This gear drives the brush roller of a robot vacuum and lets it come out for cleaning. We build 100,000 a year.

Measure along the roller's axis from the inboard face of its ball bearing, with outboard positive. The bearing is 10 x 15 x 4 mm, and the gear turns with its inner ring.
- Pinion: PA6, module 0.6, 13 teeth, 20°, profile shift +0.3. Its axis is 11.7 mm away, and its teeth run from 4.3 to 9.2 mm. A flange beyond 9.2 mm blocks the way.
- Roller: ends in a cross with arms 2 mm wide, whose tip lies at 6.5 mm. Its radius is 3.3 mm at 4 mm, and shrinks to 2.4 mm at the tip.

The owner swings the roller's far end down by about 8° and pulls the cross out, with no tools. The torque is 0.05 N m, and 0.11 N m in a jam. Fine dust gets in.

A centre distance of 11.7 mm with 13 teeth of module 0.6 leaves 26 teeth for this gear. Its profile shift is -0.3, which cancels the pinion's. Acetal runs well on the pinion's nylon, and moulding makes teeth, journal and socket at once.

The teeth are 4.2 mm wide, from 4.5 to 8.7 mm, and stop 0.5 mm short of the flange. In a jam they carry 0.11 N m / 7.8 mm = 14 N, about 19 MPa at the root, which acetal bears.

The journal is 10.06 mm across and pressed into the bearing, up to a shoulder 0.5 mm thick.

The cross enters a socket through the journal. Its slots are 2.6 mm wide, so the arms have play to find their way in. At the crown the socket's radius is 3.4 mm. From there it flares to 3.9 mm at the mouth, which lets the cross tilt. The outer end is closed by 1.5 mm of plastic, so dust from the roller stays out of the gears.

The model, in CadQuery:

```python
"""Roller gear. The roller's axis is z, with outboard up; the bearing's inboard face, from which the brief measures, lies at z = 79."""

import math
import cadquery as cq

SLIGHT, LAND = 0.6, 2.9  # the least draft, and the depth of a seat that has none
THIN = 2
ROLLER_STAGE = (0.6, 13, 26)
CASE_X0 = 77


def polar(r, angle):
    return r * math.cos(math.radians(angle)), r * math.sin(math.radians(angle))


def gear_outline(plane, module, teeth, shift):
    """Involute teeth of 20 degrees with 0.15 module of backlash in the pair; one tooth points along +x."""
    pitch, pressure = module * teeth / 2, math.radians(20)
    base, tip, root = pitch * math.cos(pressure), pitch + module * (0.95 + shift), pitch - module * (1.25 - shift)
    involute = lambda a: math.tan(a) - a
    half = lambda r: math.degrees((math.pi / 2 + 2 * shift * math.tan(pressure) - 0.075) / teeth + involute(pressure) - involute(math.acos(min(base / r, 1))))
    mid = (base + tip) / 2
    wire = plane.moveTo(*polar(root, -half(base)))
    for k in range(teeth):
        a = 360 * k / teeth
        if k:
            wire = wire.lineTo(*polar(root, a - half(base)))
        wire = (
            wire.lineTo(*polar(base, a - half(base)))
            .threePointArc(polar(mid, a - half(mid)), polar(tip, a - half(tip)))
            .lineTo(*polar(tip, a + half(tip)))
            .threePointArc(polar(mid, a + half(mid)), polar(base, a + half(base)))
            .lineTo(*polar(root, a + half(base)))
        )
    return wire.close()


def revolved(*profile):
    """A profile of (radius, height) turned about the z axis; its seam lies askew, clear of other features."""
    return (
        cq.Workplane("XZ")
        .polyline(profile)
        .close()
        .revolve(360, (0, 0), (0, 1))
        .rotate((0, 0, 0), (0, 0, 1), 97)
    )


CROSS_R = 3.3
CROSS_X0 = 80.5
CROSS_X1 = 85.5


def cross(length, width, base, to, angle):
    """A cross laid at height base and extruded up to the other height, narrowing by the draft angle."""
    plane = cq.Workplane("XY", origin=(0, 0, base))
    return plane.rect(length, width).extrude(to - base, taper=angle).union(
        cq.Workplane("XY", origin=(0, 0, base)).rect(width, length).extrude(to - base, taper=angle)
    )


GEAR_X = CASE_X0 + 6.5

module, _, teeth = ROLLER_STAGE
mouth, floor, flare = CASE_X0 + THIN, CROSS_X1 + 0.7, CROSS_R + 0.62

gear = gear_outline(cq.Workplane("XY", origin=(0, 0, GEAR_X)), module, teeth, -0.3).extrude(4.2)
gear = gear.union(revolved((0, GEAR_X), (5.7, GEAR_X), (5.7, GEAR_X - 0.5), (5.03, GEAR_X - 0.5), (5.03, GEAR_X - 0.5 - LAND), (4.85, mouth), (0, mouth)))

socket = revolved((0, mouth), (flare, mouth), (CROSS_R + 0.1, (CROSS_X0 + CROSS_X1) / 2), (CROSS_R + 0.06, floor), (0, floor))  # flared, so that the roller tilts out
gear = gear.cut(socket.intersect(cross(10, 2.6, mouth, floor, SLIGHT)))
gear = gear.cut(revolved((0, mouth), (flare, mouth), (CROSS_R + 0.3, CROSS_X0 - 0.4), (1.2, CROSS_X0 + 0.2), (0, CROSS_X0 + 0.2)))

result = gear
```
